The front of a controller needs a skin that seals it against splashes and lets the user press twelve keys. The keys lie loose behind it and must not fall out or rattle.

From the centre of the face, x right and y up, in mm: the recess for the skin is 244.6 x 176.6 and 1 deep. Ten round keys, 14.5 across, lie at (63, 46), (42, 25), (63, 25), (84, 25), (42, 4), (63, 4), (94, -25), (94, -46), (-70, -35) and (-28, -35), in 15.6 wells. Two keys of 15 x 13.5 lie at (7, -35) and (37, -35), in wells of 16.1 x 14.6. All stand 0.5 above the recess's floor and move 0.4 inwards. The first 0.2 of that is free, until the key's pin meets the switch that springs it back. A display window of 73 x 41 is centred on (-24, 22), and there are ten small lamps behind the face. Light must pass at all of them. 1,000 a year.

A skin without any opening seals best, so display, lamps and keys all work through one sheet. Clear PET, 0.38 mm thick, lets the light through and flexes at the keys. It is embossed warm over a plate with the key shapes, then trimmed to 244 x 176 mm, 0.3 mm inside the recess all round.

Each key gets a raised field 0.5 mm high, equal to the key's stand, so the key just touches the foil and can't fall out. The flat tops are 15 mm across, or 15.5 x 14 mm, slightly larger than the keys. Their sides slope at 45° and widen the foot by 0.5 mm all round, so it lands just outside the well's edge.

The 0.4 mm stroke is less than the 0.5 mm height, so a pressed field never turns inside out. The back is adhesive except at the keys and windows, but a 6 mm dot of the same layer stays in the middle of each field. Without it nothing holds a key against the foil, and the key rattles over the 0.2 mm to its switch. Once the foil is laid, each key is pressed onto its dot from behind, by its pin, before the switches go in. The closest fields stand 5 mm apart, which leaves a glued strip between them.

The part in build123d (millimetres):

```python
"""Overlay. One unbroken foil that seals the whole face; it is self-adhesive but for its windows and its embossed keys, which keep a 6 mm dot each to hold the key behind."""

from build123d import *

FACE, OVERLAY_T, EMBOSS = (244, 176, 0.5), 0.38, 0.5  # the formed foil is trimmed square
KEY_D, KEY_PITCH, SOURCE_KEY = 15, 21, (15.5, 14, 2.5)  # the flat tops of the embossed keys
MENU_KEYS = [(63 + i * KEY_PITCH, 25 + j * KEY_PITCH) for i, j in ((0, 1), (-1, 0), (0, 0), (1, 0), (-1, -1), (0, -1))]
MODE_KEYS = [(94, -25), (94, -25 - KEY_PITCH)]
SOURCE_KEYS = [(7, -35), (37, -35)]
LAMPS = [(-98, 37.5), (-98, 30)] + [(-91 + 21 * i, -23) for i in range(5)] + [(59.5, -23 - 12.5 * i) for i in range(3)]
TRANSFER_KEYS = [(LAMPS[i][0], -35) for i in (3, 5)]
ROUND_KEYS = MENU_KEYS + MODE_KEYS + TRANSFER_KEYS


def drafted(sketch, plane, amount, angle, mode=Mode.ADD):
    """Extrudes a sketch from its plane, with draft on the sides."""
    bodies = extrude(sketch, amount, dir=plane.z_dir, mode=Mode.PRIVATE).solids()
    if angle:
        bodies = [body.draft(body.faces() - body.faces().filter_by(plane), plane, angle if amount > 0 else -angle) for body in bodies]
    add(bodies, mode=mode)


def pad(size, start, end, at=((0, 0),), draft=0, plane=Plane.XY, mode=Mode.ADD):
    """Extrudes a circle (d) or a rectangle (w, h[, r]) at each place; draft narrows it toward its end."""
    with BuildSketch(plane.offset(start)) as outline:
        with Locations(*at):
            if not isinstance(size, tuple):
                Circle(size / 2)
            elif len(size) == 2:
                Rectangle(*size)
            else:
                RectangleRounded(*size)
    drafted(outline.sketch, plane.offset(start), end - start, draft, mode)


def pocket(*sizes, **more):
    pad(*sizes, **more, mode=Mode.SUBTRACT)


def grown(size, by):
    """The same outline, larger all round."""
    if not isinstance(size, tuple):
        return size + 2 * by
    return (size[0] + 2 * by, size[1] + 2 * by, *[max(r + by, 0.5) for r in size[2:]])


with BuildPart() as overlay:
    pad(FACE, 0, OVERLAY_T)
    for key, places in ((KEY_D, ROUND_KEYS), (SOURCE_KEY, SOURCE_KEYS)):
        pad(grown(key, EMBOSS), OVERLAY_T, OVERLAY_T + EMBOSS, places, 45)
        pocket(grown(key, EMBOSS), 0, EMBOSS, places, 45)

result = overlay.part
```
